- Guides a 70 mm lifting ram. Heights from its bottom face.
- Below: a bearing housing with a 76 mm spigot 7 high, and holes on a 107 mm circle, four M8 at 45° and two M5 at 90° and 270°.
- Inside: two bushes, 75 outside and 40 long; above them a snap-in wiper, 78 × 4.
- A 75 mm guide disc travels below the bushes and must stop with its top at 97. Its tongue, 13.6 wide, points to 0° and reaches 42 from the axis.
- Two switches sense the tongue from 43 off the axis, at heights 12 and 92; screws 24 apart.
- Passes a 98 mm hole at height 72 and a 93 mm hole in a lift-off hood at about 190. The ram's head comes down to 203.
- Side load: 750 N on the ram at height 307.
- 1,200 a year, indoors.

The weight goes down the screw, so this tube sees the side load, the tongue's push and the upper stop. Aluminium 6061-T6 is light enough and turns quickly; it is anodised black.

All bores share one axis. From below, 76 mm gives the disc room up to a shoulder at 97, the upper stop. A 71 mm land separates that from the 75 mm seat of both bushes. The upper bush takes 750 × (307 − 135.5)/40 = 3.2 kN, or 3,200/(70 × 40) = 1.1 MPa. The wiper's groove lies right above.

The wall is 8 mm, at 92 mm outside. Above 180 the tube necks down to 88 mm, so the hood's hole clears it by 2.5 mm all round. It ends at 202, just under the ram's head.

One side is milled: a 14 mm slot for the tongue, and a flat 43 mm from the axis where the switches sit. A 124 × 10 flange takes the bolts.

CAD program (CadQuery, mm):

```python
"""Column tube. z = 0 is its bottom face; the heights among the constants are from the vehicle's floor, 130 below that face."""

import cadquery as cq

CLEAR = {3: 3.4, 4: 4.5, 5: 5.5, 6: 6.6, 8: 9, 10: 11, 12: 13.5}
LEAD_IN = 0.5
DECK_Z = 110
DECK_T = 12
DECK_TOP = DECK_Z + DECK_T
STROKE = 80
OVERRUN = 2
HOUSING_FLANGE = 8
TUBE_D, TUBE_BORE, TUBE_LAND, TUBE_TOP, TUBE_NECK, TUBE_FLAT = 92, 76, 71, 332, (88, 310), (43, 36, 235)  # the flat: radius, width, top
FLANGE_D, FLANGE_T, TUBE_PCD = 124, 10, 107
TUBE_Z = DECK_TOP + HOUSING_FLANGE
WIPER_GROOVE, WIPER_LIP = (78, 4), (76, 2.5)  # for a snap-in wiper, form AS
WIPER_Z = TUBE_TOP - WIPER_LIP[1] - WIPER_GROOVE[1]
BUSH_D = 75
BUSH_L = 40
BUSH_Z = WIPER_Z - 2 * BUSH_L
GUIDE_Z = 139
GUIDE_T = 6
SLOT_W = 14
UPPER_STOP = GUIDE_Z + GUIDE_T + STROKE + OVERRUN
SWITCH_SCREWS = 24
SWITCH_Z = (GUIDE_Z + GUIDE_T / 2, GUIDE_Z + GUIDE_T / 2 + STROKE)


def turned(points):
    """A revolve about z of half a section in (diameter, z)."""
    return cq.Workplane("XZ").polyline([(d / 2, z) for d, z in points]).close().revolve(360, (0, 0, 0), (0, 1, 0))


top, neck, floor, stop, seat = (z - TUBE_Z for z in (TUBE_TOP, TUBE_NECK[1], WIPER_Z, UPPER_STOP, BUSH_Z))
(groove, wide), lip, (flat, across, end) = WIPER_GROOVE, WIPER_LIP[0], TUBE_FLAT

tube = turned([
    (TUBE_BORE, LEAD_IN), (TUBE_BORE + 2 * LEAD_IN, 0),
    (FLANGE_D - 2 * LEAD_IN, 0), (FLANGE_D, LEAD_IN), (FLANGE_D, FLANGE_T),
    (TUBE_D, FLANGE_T), (TUBE_D, neck - LEAD_IN), (TUBE_D - 2 * LEAD_IN, neck),
    (TUBE_NECK[0], neck), (TUBE_NECK[0], top - 1), (TUBE_NECK[0] - 2, top),
    (lip + 2 * LEAD_IN, top), (lip, top - LEAD_IN), (lip, floor + wide),
    (groove, floor + wide), (groove, floor),
    (BUSH_D, floor), (BUSH_D, seat),
    (TUBE_LAND, seat), (TUBE_LAND, stop), (TUBE_BORE, stop),
])

# seat of the switches
switch_seat = (
    cq.Workplane("YZ", origin=(flat, 0, 0))
    .rect(across, 2 * (end - TUBE_Z))
    .extrude(FLANGE_D)
    .edges("|X")
    .fillet(8)
)
slot = cq.Workplane("YZ").slot2D(2 * stop + SLOT_W, SLOT_W, 90).extrude(TUBE_D)
tube = tube.cut(switch_seat).cut(slot)

bolts = cq.Workplane("XY").polarArray(TUBE_PCD / 2, 45, 360, 4).circle(CLEAR[8] / 2).extrude(FLANGE_T)
# the screws clock the tube and make the column one unit
screws = cq.Workplane("XY").polarArray(TUBE_PCD / 2, 90, 360, 2).circle(CLEAR[5] / 2).extrude(FLANGE_T)
switch_holes = (
    cq.Workplane("YZ", origin=(flat, 0, 0))
    .pushPoints([(i * SWITCH_SCREWS / 2, z - TUBE_Z) for i in (-1, 1) for z in SWITCH_Z])
    .circle(3 / 2)
    .extrude(-flat / 2)
)

result = tube.cut(bolts).cut(screws).cut(switch_holes)
```
